This arm joins a drone's front right motor to its hull. x runs from hinge axis to rotor, z up from the lower jaw; angles run anticlockwise from x.

- Hinge post: 6.2 across at z 0, 6.0 at z 11.8. An O-ring fills z 11.8 to 13 and presses down.
- A sprung 4 mm ball, centred 6.85 from the axis at z 5.9, holds the arm open (at 217°) and folded by 132.4° (at 84.6°). Its sleeve, 7.8 across, has its face 5.7 from the axis.
- Open stop at −83°, 6.3 to 8.1 out.
- Motor at x 80, seat z 7.1: stator 15 across, three M1.6 on a 9.4 circle, an 18 mm bell turning from z 10.9. Its shaft end and 4 mm clip turn below the seat, down to z 5.7.
- Its three 0.75 mm leads, with a plug that needs 2.2 x 5, run hidden to the hull round the post.
- A cover closes the underside; its seats for 1.4 mm screws, at x 16, 38, 60, rise to z 2.6.
- Folded, the hull lies 0.8 below z 0.
- Thrust 1.1 N; knocks of 15 N at the motor.
- It takes blade hand B, which must show.
- 50,000 a year.

The knock sets the strength: 15 N × 80 mm = 1.2 N m at the hinge. A deep, hollow beam carries that with little mass, so I mould an ABS trough, 11 to 12 mm wide and 11.8 deep with its ridge, with 1.2 mm walls. It opens downward, so the leads can be laid in and the cover's three bosses moulded in one pull.

The root is solid round the post, and two 8 mm gussets lead its load into the walls. Its bore follows the post's taper with 0.2 mm of play. Two upright grooves catch the ball, and a heel reaching 8.6 mm meets the stop. The leads pass the post in a groove open at the underside.

At the far end a 20 mm cup has a recess 17 across and 3.3 deep. Its rim ends 0.5 mm below the turning bell. A slot of 2.2 x 5 mm lets the plug through.

Nothing hangs below z 0. Two raised dots on the ridge's bevel mean hand B.

The part in CadQuery (millimetres):

```python
"""Front arm right."""

import math
import cadquery as cq

WALL = 1.2
DRAFT = 1.0
RIB_DRAFT = 0.6
GAP = 0.1
SHOULDER = [(-22.5, -12.5, 0), (6.1, -4.7, 2), (6.1, 8.7, 2), (-22.5, 11.4, 0)]  # plan of the hull's shoulder about the hinge axis, x straight out from the hull
STOP_ANGLE, HEEL_R = -120, 8.6  # the open stop, which a heel on the arm meets; the angle is in the shoulder's frame, and SWEEP turns it to -83 on the arm
JOURNAL_D = 6
JOURNAL_PLAY = 0.2
JOURNAL_DRAFT = 0.55
LEAD_LANE = 2.7
HUB_R, GROOVE_DEPTH, GROOVE_END, GROOVE_ANGLES = 4.25, 4.7, 8, (75, 160)  # the leads pass the post in a groove round the root's hub
BALL_D, NOTCH_DEPTH = 4, 0.55
SWEEP = 37
FRONT_L = 80
FRONT_FOLD = 132.4
ROOT_R, TIP_HALF, ARM_EDGE, ARM_H, RIDGE_HALF, BLEND_R = 5.5, 6, 10.4, 11.8, 2.2, 9
CUP_R, SCOOP_R = 10, 13.5
SEAT_D, SEAT_DEPTH, SEAT_RELIEF, LEAD_HOLE_R, LEAD_HOLE = 17, 3.3, 5, 7.1, (2.2, 5)  # the hole passes the motor's plug
ARM_ROOM_X = 6
DIMPLE_H = 2.6
ARM_SCREWS = (16, 38, 60)
GUSSET = (2.5, 8)
DOT_D = 1.2
DOT_H = 0.35
DOT_PITCH = 2.2
ARM_DOTS_X = 52
BOLT_CIRCLE, BOLT_D = 9.4, 1.6  # three M1.6
SMALL = (1.4, 1.1, 1.6, 3.1, 3.2)
BARREL_R = ROOT_R - GAP  # at the height of the detent ball
BALL_X = BARREL_R - NOTCH_DEPTH + BALL_D / 2


def tan(degrees):
    return math.tan(math.radians(degrees))


def polar(radius, degrees):
    return radius * math.cos(math.radians(degrees)), radius * math.sin(math.radians(degrees))


def round_about(corners):
    """Each corner with the unit vectors toward its two neighbours, and its radius."""
    points = [cq.Vector(*c[:2]) for c in corners]
    for k, here in enumerate(points):
        yield here, (points[k - 1] - here).normalized(), (points[(k + 1) % len(points)] - here).normalized(), (*corners[k], 0)[2]


def profile(corners, z):
    """A wire at height z through corners (x, y) or (x, y, radius)."""
    runs = []
    for here, back, on, r in round_about(corners):
        half = back.getAngle(on) / 2
        if r:
            reach = r / math.tan(half)
            middle = here + (back + on).normalized() * (r / math.sin(half) - r)
            runs.append([here + back * reach, middle, here + on * reach])
        else:
            runs.append([here])
    path = cq.Workplane(origin=(0, 0, z)).moveTo(runs[0][0].x, runs[0][0].y)
    for k, run in enumerate(runs):
        if k:
            path = path.lineTo(run[0].x, run[0].y)
        if len(run) > 1:
            path = path.threePointArc((run[1].x, run[1].y), (run[2].x, run[2].y))
    return path.close().val()


def inset(corners, by):
    """Anticlockwise corners moved inward by one distance."""
    moved = []
    for here, back, on, r in round_about(corners):
        a, b = cq.Vector(back.y, -back.x), cq.Vector(-on.y, on.x)
        p = here + (a + b) * (by / (1 + a.dot(b)))
        moved.append((p.x, p.y, r and max(r - by * math.copysign(1, on.cross(back).z), 0.2)))
    return moved


def prism(corners, z0, z1, draft=RIB_DRAFT):
    """True to its corners at z0, and growing by the draft toward z1."""
    grown = inset(corners, -abs(z1 - z0) * tan(draft))
    return cq.Solid.makeLoft([profile(corners, z0), profile(grown, z1)], True)


def peg(at, d, z0, z1, draft=RIB_DRAFT):
    """Round, d across at z0, and growing by the draft toward z1."""
    h = abs(z1 - z0)
    return cq.Solid.makeCone(d / 2, d / 2 + h * tan(draft), h, cq.Vector(*at, z0), cq.Vector(0, 0, z1 - z0))


def pilot_hole(at, d, z0, z1):
    """A cored hole for a thread-forming screw, d across at its mouth z0."""
    return peg(at, d, z0, z1, -0.55)


def turned(outline):
    """A body of revolution about z through corners (radius, z)."""
    return cq.Workplane("XZ").polyline(outline).close().revolve(360, (0, 0, 0), (0, 1, 0))


def journal_r(z):
    """Radius of the hinge post, z above the arm's mid-height."""
    return JOURNAL_D / 2 + (ARM_H / 2 - z) * tan(JOURNAL_DRAFT)


def arm_plan(depth, z):
    """Root, tapered beam and round head, blended; depth lies inside the widest outline."""
    root, tip, head_r, blend = ROOT_R - depth, TIP_HALF - depth, CUP_R - depth, BLEND_R + depth
    centre = cq.Vector(FRONT_L - math.sqrt((head_r + blend) ** 2 - (tip + blend) ** 2), tip + blend)
    toward = (cq.Vector(FRONT_L, 0) - centre).normalized()
    joint = centre + toward * blend
    middle = centre + (toward + cq.Vector(0, -1)).normalized() * blend
    return (
        cq.Workplane(origin=(0, 0, z))
        .moveTo(0, root)
        .threePointArc((-root, 0), (0, -root))
        .lineTo(centre.x, -tip)
        .threePointArc((middle.x, -middle.y), (joint.x, -joint.y))
        .threePointArc((FRONT_L + head_r, 0), (joint.x, joint.y))
        .threePointArc((middle.x, middle.y), (centre.x, tip))
        .close()
        .val()
    )


def arm_beam(depth, z0, z1):
    """The plan drawn up with draft; depth is counted at z0."""
    return cq.Solid.makeLoft([arm_plan(depth, z0), arm_plan(depth + (z1 - z0) * tan(DRAFT), z1)], True)


def ridge(length, start=0, drop=0, narrow=0.25):
    """The bevelled ridge on an arm's back."""
    low, top = ARM_EDGE - drop, ARM_H - drop
    sections = []
    for x, w in ((start, ROOT_R - narrow), (length, TIP_HALF - narrow)):
        crest = low + (top - low) * (w - RIDGE_HALF) / (w + narrow - 0.25 - RIDGE_HALF)
        outline = [(-w, low - 0.3), (w, low - 0.3), (w, low), (RIDGE_HALF, crest), (-RIDGE_HALF, crest), (-w, low)]
        sections.append(cq.Workplane("YZ", origin=(x, 0, 0)).polyline(outline).close().val())
    return cq.Solid.makeLoft(sections, True)


def detent_notches():
    """Grooves in the root for the ball, open and folded."""
    reach = ARM_H / 2 + 1
    d = BALL_D + 0.02 - 2 * reach * tan(RIB_DRAFT)
    return [peg(polar(BALL_X, 180 + SWEEP - a), d, ARM_H / 2 - reach, ARM_H / 2 + reach) for a in (0, FRONT_FOLD)]


def heel():
    """The spur on an arm's root that meets the open stop; it lies flush in the shoulder's side away from the fold."""
    angle = STOP_ANGLE + SWEEP
    (x0, y0, _), (x1, y1, _) = SHOULDER[:2]
    along = math.degrees(math.atan2(y1 - y0, x1 - x0)) + SWEEP
    tip = cq.Vector(*polar(HEEL_R, angle))
    foot = tip + cq.Vector(*polar(4.4, along))
    corners = [polar(ROOT_R - 0.6, angle), (tip.x, tip.y, 0.3), (foot.x, foot.y)]
    return prism(inset(corners, -ARM_H / 2 * tan(RIB_DRAFT)), 0, ARM_EDGE, -RIB_DRAFT)


def motor_holes():
    """Through the seat: three screws, the clip's relief and the leads."""
    z0, h = ARM_EDGE - SEAT_DEPTH - WALL - 0.3, WALL + 0.6
    seat = cq.Workplane(origin=(FRONT_L, 0, z0))
    leads = cq.Sketch().rect(*LEAD_HOLE).vertices().fillet(0.8)
    return [
        seat.circle(SEAT_RELIEF / 2).extrude(h),
        cq.Workplane(origin=(FRONT_L - LEAD_HOLE_R, 0, z0)).placeSketch(leads).extrude(h),
        seat.polarArray(BOLT_CIRCLE / 2, 0, 360, 3).circle((BOLT_D + 0.2) / 2).extrude(h),
    ]


def root_bore():
    """It follows the post's draft, with a lead-in at each end."""
    r = lambda z: journal_r(z - ARM_H / 2) + JOURNAL_PLAY / 2
    return turned([(0, -0.2), (r(0) + 0.45, -0.2), (r(0.25), 0.25), (r(ARM_H - 0.15), ARM_H - 0.15), (r(ARM_H) + 0.35, ARM_H + 0.2), (0, ARM_H + 0.2)])


def lead_groove():
    """The leads' way round the hub, on the side that an arm folds to and open toward the lower jaw."""
    first, last = GROOVE_ANGLES
    hub = [(*polar(HUB_R / math.cos(math.radians((last - first) / 2)), (first + last) / 2), HUB_R - 0.02), polar(HUB_R + 0.01, last + 3)]
    inward = cq.Vector(*polar(HUB_R, first)) + cq.Vector(*polar(GROOVE_END, first - 90))
    side = LEAD_LANE + 1
    corners = [(inward.x, inward.y), (GROOVE_END + 2, inward.y), (GROOVE_END + 2, side), (GROOVE_END, side, 0.6), (GROOVE_END, 7), (-7, 7), polar(7, last + 3), hub[1], hub[0]]
    return prism(corners, GROOVE_DEPTH, -0.5)


def hand_dots(count, x, y, z0, z1):
    """The raised dots that pair a blade with its arm."""
    return [peg((x + k * DOT_PITCH, y), DOT_D, z1, z0, 10) for k in range(count)]


def root_block():
    """The plan of a front arm's solid root, with two gussets that lead its load into the walls."""
    x, (half, length) = ARM_ROOM_X, GUSSET
    return [(-9, -9), (x + length, -9), (x + length, -ROOT_R), (x, -half, 2), (x, half, 2), (x + length, ROOT_R), (x + length, 9), (-9, 9)]


def front_arm_room():
    return (
        cq.Workplane(obj=arm_beam(WALL, -0.5, ARM_EDGE - WALL + 0.2))
        .union(ridge(FRONT_L - SCOOP_R - 1, ARM_ROOM_X, WALL - 0.2, WALL + 0.4))
        .cut(peg((FRONT_L, 0), SEAT_D + 2 * WALL, ARM_EDGE - SEAT_DEPTH - WALL, ARM_H + 1, DRAFT))
        .cut(prism(root_block(), -1, ARM_H, DRAFT))
    )


def front_arm():
    _, pilot, _, _, boss = SMALL
    scoop = turned([(0, ARM_EDGE), (CUP_R + 0.4, ARM_EDGE), (SCOOP_R + 0.5, ARM_H + 0.3), (0, ARM_H + 0.3)])
    arm = (
        cq.Workplane(obj=arm_beam(0, 0, ARM_EDGE))
        .union(ridge(FRONT_L - 6))
        .union(cq.Workplane(origin=(0, 0, ARM_EDGE - 1)).circle(ROOT_R - 0.3).extrude(ARM_H - ARM_EDGE + 1))
        .union(heel())
        .cut(scoop.translate((FRONT_L, 0, 0)))
        .cut(front_arm_room())
        .cut(peg((FRONT_L, 0), SEAT_D, ARM_EDGE - SEAT_DEPTH, ARM_EDGE + 3, DRAFT))
    )
    for x in ARM_SCREWS:
        arm = arm.union(peg((x, 0), boss, DIMPLE_H, ARM_H - 0.6))
    pilots = [pilot_hole((x, 0), pilot, DIMPLE_H, DIMPLE_H + 6.4) for x in ARM_SCREWS]
    for tool in [root_bore(), lead_groove(), *pilots, *motor_holes(), *detent_notches()]:
        arm = arm.cut(tool)
    # A relief clears the detent sleeve when the arm is folded
    return arm.cut(prism([(0.5, ROOT_R - 0.15), (3.9, ROOT_R - 0.45), (4.9, ROOT_R + 0.2), (0.5, ROOT_R + 1)], -0.1, ARM_H + 0.1, DRAFT))


def front_dots(count):
    """On the bevel of the ridge that faces aft."""
    return hand_dots(count, ARM_DOTS_X, (RIDGE_HALF + TIP_HALF) / 2, ARM_EDGE + 0.2, (ARM_EDGE + ARM_H) / 2 + DOT_H)


arm = front_arm()
for dot in front_dots(2):
    arm = arm.union(dot)

result = arm
```
